A tapered knit sleeve for the forearm is closed by one lengthwise seam along the middle of its underside. The two edges meet with a gap of 0.4 mm and need joining.

- The seam runs the sleeve's full length, 185 mm on the back of the arm. The ends slant back toward the underside by 22 degrees at the wrist and 8 degrees at the elbow. The line of the underside lies 34.1 mm below the back of the arm at the wrist end of those 185 mm and 76.3 mm below it at the elbow end, which leaves a seam 163.5 mm long.
- The underside is flat for several millimetres on both sides of the seam.
- The skin should feel no ridge.
- A woven closure slides over the outside of the seam, so the join must stay thin.
- The pull across the seam is light, under 4 N over its whole length on the largest arm. 20 a year.

Overlapping the edges would put a step against the skin, so they meet edge to edge and a strip bridges them from outside. The strip is cloth, 0.4 mm thick, which lets the closure slide over it.

At 12 mm wide it leaves 5.8 mm on each side of the gap, enough for a row of stitching with cloth to spare. The load doesn't set the width: 4 N over the whole seam is almost nothing.

The underside is flat here, so a straight strip lies without puckers even though the sleeve tapers. Its ends take the same slants as the sleeve, and nothing sticks out at wrist or elbow. It is laser cut along with the other cloth.

The part in OpenSCAD (millimetres):

```openscad
// Seam tape.

$fn = 96;

CLOTH = 0.4;
SLEEVE_LENGTH = 185;
// of the arm that it fits
WRIST_WIDTH = 62;
ELBOW_WIDTH = 96;
// of that arm
WRIST_GIRTH = 170;
ELBOW_GIRTH = 285;
UNDERSIZE = 0.05;
// both ends are cut back toward the underside
WRIST_SLANT = 22;
ELBOW_SLANT = 8;
// the arc over the back of the arm, and how far it reaches to each side
BACK_R = 34;
BACK_ANGLE = 30;
BAND = 12;  // the flat strip that follows on each side of the arc
FLANK_ANGLE = 60;  // where the flank turns into the underside
SEAM_TAPE = 12;

function radians(angle) = angle * PI / 180;

// The point of an arc in a section whose normal stands at angle from the back of the arm.
function on_arc(centre, radius, angle) = centre + radius * [sin(angle), cos(angle)];

// The outer edge of the flat band, as [y, z] in a section.
SHOULDER = on_arc([0, -BACK_R], BACK_R, BACK_ANGLE) + BAND * [cos(BACK_ANGLE), -sin(BACK_ANGLE)];

function taper(x, wrist, elbow) = wrist + (elbow - wrist) * x / SLEEVE_LENGTH;

// Radius and centre of the flank at x, which follow from the arm's width.
function flank_radius(x) =
    (taper(x, WRIST_WIDTH, ELBOW_WIDTH) / 2 - SHOULDER[0]) / (1 - sin(BACK_ANGLE));
function flank_centre(x) = on_arc(SHOULDER, -flank_radius(x), BACK_ANGLE);
function flank_end(x) = on_arc(flank_centre(x), flank_radius(x), FLANK_ANGLE);

function cut_girth(x) = (1 - UNDERSIZE) * taper(x, WRIST_GIRTH, ELBOW_GIRTH);

// Radius and centre of the arc that, with the flat underside, takes what the back leaves of the cut girth.
function belly_radius(x) =
    let (left = cut_girth(x) / 2 - BACK_R * radians(BACK_ANGLE) - BAND
                - flank_radius(x) * radians(FLANK_ANGLE - BACK_ANGLE))
    (left - flank_end(x)[0]) / (radians(180 - FLANK_ANGLE) - sin(FLANK_ANGLE));
function belly_centre(x) = on_arc(flank_end(x), -belly_radius(x), FLANK_ANGLE);

function depth(x) = -on_arc(belly_centre(x), belly_radius(x), 180)[1];

// A point of a slanted cut, given by its x on the back of the arm and its slant.
function corner(cut, z) = [cut[0] - z * tan(cut[1]), z];

// The room between the sleeve's two slanted ends, seen from the side.
module between(start = [0, WRIST_SLANT], end = [SLEEVE_LENGTH, -ELBOW_SLANT]) {
    top = 20;
    bottom = -100;
    polygon([corner(start, top), corner(start, bottom), corner(end, bottom), corner(end, top)]);
}

module tape() {
    rotate([90, 0, 0])
        linear_extrude(height = SEAM_TAPE, center = true)
            intersection() {
                polygon([
                    [0, -depth(0)],
                    [SLEEVE_LENGTH, -depth(SLEEVE_LENGTH)],
                    [SLEEVE_LENGTH, -depth(SLEEVE_LENGTH) - CLOTH],
                    [0, -depth(0) - CLOTH]
                ]);
                between();
            }
}

tape();
```
